- One of two beams that carry a drone's tail; 24 a year.
- Datum: its front end, on its axis.
- Front: slides into a socket of 85.3 mm bore, which holds the first 354 mm. A plug of 82.7 mm is bonded 24 mm deep into the end. One M6 screw from below enters the plug 13 mm back.
- Tail: the fin's skins are bonded on the upper half of the outside, turned 12° inboard as the fin is, from 1,235 to 1,720 mm. A cap closes the rear end.
- Two 3 mm leads run inside and leave upward at 1,480 mm, through a 14 mm hole in the fin's foot that leans 12° inboard.
- Load: 182 N up or down at 1,645 mm.
- Rain and sun; must be taken off for transport.

A long beam with one bending load and leads inside asks for a thin tube. I take roll-wrapped carbon tube, 85 mm outside with a 1 mm wall, saw it to 1,742 mm, drill it in a jig and paint it. Two places are masked and stay bare: the first 354 mm, which need their play in the socket, and the half under the fin's skins from 1,235 to 1,720 mm, where the fin's glue must hold on the carbon and not on paint. That half is turned 12° inboard from the top, which is 9 mm round the tube, so one boom of each pair is masked as a left one and the other as a right one. No tool is needed beyond the jig.

The tail's force acts 1,291 mm behind the socket: 182 × 1,291 = 235 N m. The tube's section modulus is 5,477 mm³, so it sees 43 MPa. The socket has play, so it props the tube at its mouth and at the front end, and the tube bends between them too. At 95 GPa the tail moves about 7.5 mm, and the play adds about 1 mm. Keeping that small is what the large diameter is for.

The outside leaves 0.3 mm of play in the socket, and the 83 mm bore leaves 0.15 mm of glue round the plug. Only two holes break the wall. One is 6.6 mm for the screw, in the front end where little bends. The other is 25 mm, on top at 1,480 mm. It is that wide because the fin's hole leans, and the two still overlap by about 10 mm for the leads.

The part in CadQuery (millimetres):

```python
"""Boom. Z runs aft from its front end, X up. BOOM_X and FIN_LEAD_X are measured along the aircraft, where the front end lies at 2520."""

import cadquery as cq

CLEAR = {2.5: 2.9, 3: 3.4, 4: 4.5, 5: 5.5, 6: 6.6, 8: 8.4}
BOOM_D = 85
BOOM_WALL = 1
BOOM_X = (2520, 4262)
BOOM_SCREW_V = 13
FIN_LEAD_X, FIN_LEAD_D = 4000, 25  # the tail's leads leave the boom here


def tube(d, wall, length):
    return cq.Workplane("XY").circle(d / 2).circle(d / 2 - wall).extrude(length)


def screwed_tube(d, wall, length, holes):
    """A tube with holes for M6 through its wall on the -X side."""
    drills = (
        cq.Workplane("YZ")
        .pushPoints([(0, z) for z in holes])
        .circle(CLEAR[6] / 2)
        .extrude(-d)
    )
    return tube(d, wall, length).cut(drills)


fin_lead_hole = (
    cq.Workplane("YZ", origin=(0, 0, FIN_LEAD_X - BOOM_X[0]))
    .circle(FIN_LEAD_D / 2)
    .extrude(BOOM_D)
)

result = screwed_tube(
    BOOM_D, BOOM_WALL, BOOM_X[1] - BOOM_X[0], [BOOM_SCREW_V]
).cut(fin_lead_hole)
```
